Leads half of a radiator fan's hot air out through a helicopter's starboard side. Positions in mm: x forward of the mast, y to starboard of the keel, z above the floor.

- Fan: 120 mm square, 116 mm bore. Its outlet is centred at x 498, y 0, z 534 and blows down and aft, 29.5° off vertical. The port half of the air belongs to another duct, beyond the keel. The fan's four M4 screws have their heads on the outlet's face, 4 mm high and 52.5 mm each way from its centre.
- Side frame: outer face at y = 68, with a window whose corners (x, z) are 406, 483; 650, 483; 578, 522; 457, 590; 406, 495. M4 nuts sit at 410, 528 and 540, 477.
- Airspeed sensor: on the frame's outer face, from x 439 to 521, up to z = 492 and 15 mm out.
- Shell: about 145 to 185 mm out, with a vent from x 408 to 549 and z 532 to 632. It comes off sideways and must not rub.
- A fuel coupling at x 426, z 568 needs the vent's aft end.
- Air: 0.07 kg/s at about 70 °C, up to 1,100 Pa.
- 30 a year.

The duct must catch air that blows downward, turn it sideways through a five-cornered window and end at a sloping vent. No sheet-metal blank does that simply, so I print it in ASA, which stays stiff at 70 °C, with 1 mm walls. That is measured in upright sections along the keel, so the steep roof beyond the frame is only 0.7 mm thick at its thinnest. Even the fan's full 1,100 Pa bends it with only some 8 MPa.

A scoop lies under the starboard half of the fan, 0.5 mm clear of it. A wall just beside the keel keeps this half of the air apart, except in the top 6 mm under the fan, which stay open so that the duct slides in past the screw heads. The floor is level at z = 494, and the passage clears the window's slanting aft edge by about 3 mm.

At the frame the section is about 50 cm² inside, so the air moves at some 14 m/s. Its dynamic pressure is then under 100 Pa, against the fan's 1,100. From there the duct widens to 68 cm² at the mouth.

The mouth starts at x = 448, which leaves the fuel coupling free, and stops 3 mm inside the shell. Two tabs, 2.5 mm thick, take M4 screws into the frame's nuts.

The model, in FreeCAD:

```python
"""Starboard duct. Here y points to port, so the duct lies at negative y."""

import math
import FreeCAD as App
import Part
from FreeCAD import Vector

X, Y, Z = Vector(1, 0, 0), Vector(0, 1, 0), Vector(0, 0, 1)
SIDES = (-1, 1)  # starboard, port
CLEAR = {3: 3.4, 4: 4.5, 5: 5.5, 6: 6.6, 8: 9}
FRAME_IN = 65
FRAME_T = 3
MID_CHORD = 477
FRAME_OUT = FRAME_IN + FRAME_T
RADIATOR_AT = (530, 619)
RADIATOR_TILT = 29.5
RADIATOR_SIZE = (236, 150, 40)
FAN_W = 120
FAN_T = 38
FAN_BORE = 116
SHROUD = (184, 128, 12)
FAN_SHIFT = 14
DUCT_WALL, DUCT_GAP, DUCT_HEEL, DUCT_TAB, DUCT_SCREWS = 1, 0.5, (409, 494), (14, 2.5), [(410, 528), (540, MID_CHORD)]  # heel: the floor's aft edge; tab: wide, thick
DUCT_BACK, DUCT_CLEAR = [(448, 623), (448, 536)], 3  # the mouth's aft corners, and how far it stays inside the skin
DUCT_LIP = (Vector(500, 150, 580), Vector(0.1, 1, 0.3))  # from here on the mouth runs straight out
HULL = [(-1688, 5, 634, 646, 640, 2.2, 2.2), (-1684, 17, 618, 658, 639, 2.3, 2.3), (-1672, 29, 602, 670, 637, 2.6, 2.6), (-1645, 37, 590, 676, 635, 2.8, 2.8),
        (-1580, 40, 586, 678, 634, 2.8, 2.8), (-1400, 42, 586, 684, 635, 2.8, 2.8), (-1100, 48, 585, 694, 640, 2.8, 2.8), (-950, 53, 579, 700, 640, 2.8, 2.7),
        (-850, 66, 550, 703, 630, 2.7, 2.6), (-650, 112, 450, 709, 580, 2.6, 2.7), (-540, 139, 392, 712, 545, 2.6, 3), (-460, 155, 356, 714, 520, 2.6, 3.2),
        (-320, 177, 348, 716, 500, 2.5, 3.4), (-190, 189, 345, 721, 490, 2.5, 3.4), (-110, 195, 333, 748, 485, 2.3, 3.4), (-25, 199, 321, 776, 480, 2.2, 3.4),
        (110, 202, 319, 768, 475, 2.25, 3.4), (220, 200, 328, 754, 470, 2.4, 3.4), (330, 194, 340, 735, 465, 2.7, 3.4), (400, 188, 342, 710, 460, 3, 3.4),
        (500, 178, 344, 656, 455, 3.3, 3.4), (600, 164, 347, 603, 450, 3.3, 3.3), (690, 138, 356, 551, 448, 3, 3), (740, 106, 378, 512, 447, 2.8, 2.8),
        (765, 64, 410, 481, 447, 2.5, 2.5), (773, 29, 431, 462, 447, 2.3, 2.3), (775, 8, 442, 452, 447, 2.2, 2.2)]
WALL, DRAFT = 1.1, 3.5
RUN_OUT, SKIRT = 8, 3  # how far hull_body runs on past its span, and across the keel
SIDE_VENT = [(408, 574, 16), (436, 632, 12), (474, 623, 30), (549, 575, 14), (548, 532, 12), (425, 544, 16)]
CROWN_LINE, KEEL_LINE = 1, -1


def shifted(points, by):
    """The corners of a closed line that runs beside the given one, on its left."""
    corners, out = [Vector(p[0], p[1], 0) for p in points], []
    for k, here in enumerate(corners):
        legs = (here - corners[k - 1], corners[(k + 1) % len(corners)] - here)
        first, last = (Z.cross(leg).normalize() for leg in legs)
        at = here + (first + last) * (by / (1 + first.dot(last)))
        out.append((at.x, at.y))
    return out


def duct(side):
    """A scoop under half of the fan. It passes through the frame's front window, is screwed to the frame by two tabs, and flares to the side vent."""
    aft, fore = (FAN.multVec(Vector(way * FAN_W / 2, 0, FAN_T + DUCT_GAP)) for way in SIDES)
    throat = [DUCT_HEEL, (fore.x, DUCT_HEEL[1]), *((at.x, at.z) for at in (fore, aft + (fore - aft) * 0.25, aft))]
    mouth = [DUCT_BACK[1], *(corner[:2] for corner in SIDE_VENT[4:1:-1]), DUCT_BACK[0]]
    wide, thick = DUCT_TAB

    def lip(x, z):
        at, normal = DUCT_LIP
        return Vector(x, normal.dot(at - Vector(x, 0, z)) / normal.y, z)

    def sections(wall):
        near, far = (shifted(corners, wall) for corners in (throat, mouth))
        return [Part.makePolygon(corners, True) for corners in (*([Vector(x, y, z) for x, z in near] for y in (DUCT_GAP + wall, FRAME_OUT + thick)),
                                                                [lip(x, z) for x, z in far], [Vector(x, 200, z) for x, z in far])]

    tabs = []
    for (x, z), (ahead, up) in zip(DUCT_SCREWS, ((18, -10), (0, 20))):
        a, b = Vector(x, FRAME_OUT, z), Vector(x + ahead, FRAME_OUT, z + up)
        along = (b - a).normalize() * (wide / 2)
        beside = Y.cross(along)
        outline = [Part.LineSegment(a + beside, b + beside), Part.Arc(b + beside, b + along, b - beside),
                   Part.LineSegment(b - beside, a - beside), Part.Arc(a - beside, a - along, a + beside)]
        tabs.append(Part.Face(Part.Wire([line.toShape() for line in outline])).extrude(Y * thick))

    port = Part.makeLoft(sections(0), True, True).multiFuse(tabs).removeSplitter()
    port = port.cut(Part.makeLoft(sections(DUCT_WALL), True, True))
    port = port.cut(Part.makeBox(FAN_BORE, FAN_BORE, 6, Vector(-FAN_BORE / 2, -FAN_BORE / 2, FAN_T)).transformed(FAN.toMatrix()))
    port = port.common(hull_body((DUCT_HEEL[0] - 20, fore.x + 10), WALL + DUCT_CLEAR))
    for x, z in DUCT_SCREWS:
        port = port.cut(Part.makeCylinder(CLEAR[4] / 2, thick, Vector(x, FRAME_OUT, z), Y))
    return sided(port.removeSplitter(), side)


def make_starboard_duct():
    return duct(-1)


def hull_curve():
    """Close rows on curves that pass through those of HULL and never overshoot them."""
    steps = [math.hypot(b[0] - a[0], 2 * max(abs(v - u) for u, v in zip(a[1:4], b[1:4]))) for a, b in zip(HULL, HULL[1:])]
    rates = [[(v - u) / h for u, v in zip(a, b)] for a, b, h in zip(HULL, HULL[1:], steps)]
    slopes = [rates[0], *([2 * p * q / (p + q) if p * q > 0 else 0 for p, q in zip(a, b)] for a, b in zip(rates, rates[1:])), rates[-1]]
    rows = []
    for k, h in enumerate(steps):
        for t in (i / round(h) for i in range(round(h))):
            rows.append([(1 + 2 * t) * (1 - t) ** 2 * a + t * (1 - t) ** 2 * h * p + t * t * (3 - 2 * t) * b + t * t * (t - 1) * h * q
                         for a, b, p, q in zip(HULL[k], HULL[k + 1], slopes[k], slopes[k + 1])])
    return rows + [list(HULL[-1])]


def hull_rows(wall):
    """The rows of the surface that lies a wall inside the skin."""
    rows, out = hull_curve(), []
    for k, row in enumerate(rows):
        a, b = rows[max(k - 1, 0)], rows[min(k + 1, len(rows) - 1)]
        widening = [way * (b[i] - a[i]) / (b[0] - a[0]) for i, way in ((1, 1), (2, -1), (3, 1))]
        steepest = max(widening, key=abs) if max(widening) * min(widening) > 0 and min(map(abs, widening)) > 0.25 else 0
        ahead = wall * math.sin(math.atan(steepest)) * min(1, min(map(abs, widening)) * 2 - 0.5) if steepest else 0
        side, keel, crown = (wall * math.hypot(1, m) - m * ahead for m in widening)
        out.append([row[0] + ahead, row[1] - side, row[2] + keel, row[3] - crown, *row[4:]])
    return out


def hull_height(row, y, line):
    """The z of a section's crown or keel, at a distance y from the seam."""
    _, half, keel, crown, mid, above, below = row
    high, power, s = (crown - mid, above, y / half) if line > 0 else (keel - mid, below, y / half)
    lean = math.copysign(min(math.tan(math.radians(DRAFT)) * half, 0.3 * abs(high)), high)
    return mid + (high - lean * s) * (1 - max(s, 0) ** power) ** (1 / power)


def hull_section(row, rim):
    """Half of a section, from keel to crown round the port side, closed along y = rim."""
    x, half, *_, above, below = row
    points, count = [], 12
    for line, power in ((KEEL_LINE, below), (CROWN_LINE, above)):
        across = [rim + (half - rim) * math.sin(k * math.pi / 600) ** (2 / power) for k in range(300)] + [half]
        fine = [Vector(x, y, hull_height(row, y, line)) for y in across]
        run = [0]
        for a, b in zip(fine, fine[1:]):
            run.append(run[-1] + (b - a).Length)
        quarter = []
        for s in (run[-1] * k / count for k in range(count)):
            i = sum(r <= s for r in run) - 1
            quarter.append(fine[i] + (fine[i + 1] - fine[i]) * ((s - run[i]) / (run[i + 1] - run[i])))
        points += quarter[::-1] if points else quarter + [fine[-1]]
    curve = Part.BSplineCurve()
    curve.interpolate(Points=points, Parameters=[float(k) for k in range(2 * count + 1)])
    return Part.Wire([curve.toShape(), Part.LineSegment(points[-1], points[0]).toShape()])


def hull_body(span, wall):
    """The room a wall inside the port half of the hull, over a span of x and its run-outs."""
    rows, stations = hull_rows(wall), [row[0] for row in hull_curve()]

    def index(x):
        k = min(max(sum(station <= x for station in stations) - 1, 0), len(rows) - 2)
        return k + min(max((x - stations[k]) / (stations[k + 1] - stations[k]), 0), 1)

    first, last = index(span[0] - RUN_OUT), index(span[1] + RUN_OUT)
    count = max(round((last - first) / 32), 26)
    places = [first + (last - first) * k / count for k in range(count + 1)]
    picked = [[a + (b - a) * (p - k) for a, b in zip(rows[k], rows[k + 1])] for p in places for k in [min(int(p), len(rows) - 2)]]
    return Part.makeLoft([hull_section(row, -SKIRT) for row in picked], True, False, False, 8)


def sided(shape, side):
    return shape if side > 0 else shape.mirror(Vector(0, 0, 0), Y)


RADIATOR = App.Placement(Vector(RADIATOR_AT[0], 0, RADIATOR_AT[1]), App.Rotation(Y, RADIATOR_TILT))
FAN = RADIATOR * App.Placement(Vector(FAN_SHIFT, 0, -RADIATOR_SIZE[2] - SHROUD[2]), App.Rotation(X, 180))

result = make_starboard_duct()
Part.show(result)
```
